- Takes the drive from a servo's motor pinion and passes it to the steel pinion on which it is pressed.
- Motor pinion: 8 teeth, module 0.3, 20°, shift 0.45, at 5.985 mm between axes. The wheel must turn 3.9 times slower, within 2%.
- Steel pinion: a toothed end, 5.56 across its tips and 1.1 long, below a shoulder of 6.3. Datum: that shoulder.
- The gear's running face lies 1.1 from the shoulder, and screw heads lie 0.3 beyond it.
- Neighbouring parts leave a radius of 5.4 mm free.
- Torque 41 mN·m at the current limit, both ways; 6,200 rpm; greased.
- The motor's axis may scatter by about 0.1 mm, and the mesh must not bind.
- Needed: 100,000 a year.

With 8 teeth on the driver, 31 give 3.875 to 1 and fit the 5.985 mm centres without any shift on the wheel.

The tooth force is 41 / 4.65 = 8.8 N. On the full 1.1 mm of the steel end's length, with a form factor of 0.36, the roots see 8.8 / (1.1 × 0.3 × 0.36) = 74 MPa. Free-cutting brass carries that and is quick to turn, ream and hob. It is also soft enough for the steel teeth to bite into its bore.

The bore is 5.5 mm, so the steel tips sink in by 0.03 a side and carry the torque like a knurl. From bore to tooth root 1.5 mm remains to take the press. A lead-in of 0.15 on the shoulder's side guides it on.

Each tooth is cut 0.025 thin. This allows for the scatter of the axes and for the wheel's slight growth when pressed. The cost is a little play, which the later gears divide down.

The part in CadQuery (millimetres):

```python
"""First wheel."""

import math
import cadquery as cq

LEAD_IN = 0.15
WHEEL_BACKLASH = 0.025  # off each tooth of the wheels and the output gear: the moulded seats scatter, and a wheel grows as it is pressed on

count = 31
module = 0.3
addendum = 1
pressure_angle = 20
wheel_face = 1.1
stub_d = 5.5

tip_d = module * (count + 2 * addendum)
root_d = module * (count - 2.5)


def polar(radius, degrees):
    a = math.radians(degrees)
    return radius * math.cos(a), radius * math.sin(a)


def gear_outline():
    """Involute spur teeth, the first centred on +X."""
    angle = math.radians(pressure_angle)
    pitch_r, root_r, tip_r = module * count / 2, root_d / 2, tip_d / 2
    base_r = pitch_r * math.cos(angle)
    thickness = module * math.pi / 2 - WHEEL_BACKLASH

    def half_width(r):
        roll = math.acos(min(base_r / r, 1))
        return math.degrees(thickness / (2 * pitch_r) + math.tan(angle) - angle - math.tan(roll) + roll)

    mid_r = (base_r + tip_r) / 2
    root, base, mid, tip = (half_width(r) for r in (root_r, base_r, mid_r, tip_r))
    pitch = 360 / count
    outline = cq.Workplane("XY").moveTo(*polar(root_r, -root))
    for centre in (k * pitch for k in range(count)):
        outline = (
            outline
            .lineTo(*polar(base_r, centre - base))
            .threePointArc(polar(mid_r, centre - mid), polar(tip_r, centre - tip))
            .threePointArc(polar(tip_r, centre), polar(tip_r, centre + tip))
            .threePointArc(polar(mid_r, centre + mid), polar(base_r, centre + base))
            .lineTo(*polar(root_r, centre + root))
            .threePointArc(polar(root_r, centre + pitch / 2), polar(root_r, centre + pitch - root))
        )
    return outline.close()


def make_wheel():
    """Its face at z = 0, with the lead-in, goes against the pinion's shoulder."""
    return (
        gear_outline()
        .extrude(wheel_face)
        .faces("<Z")
        .workplane(origin=(0, 0, 0))
        .cskHole(stub_d, stub_d + 2 * LEAD_IN, 90)
    )


result = make_wheel()
```
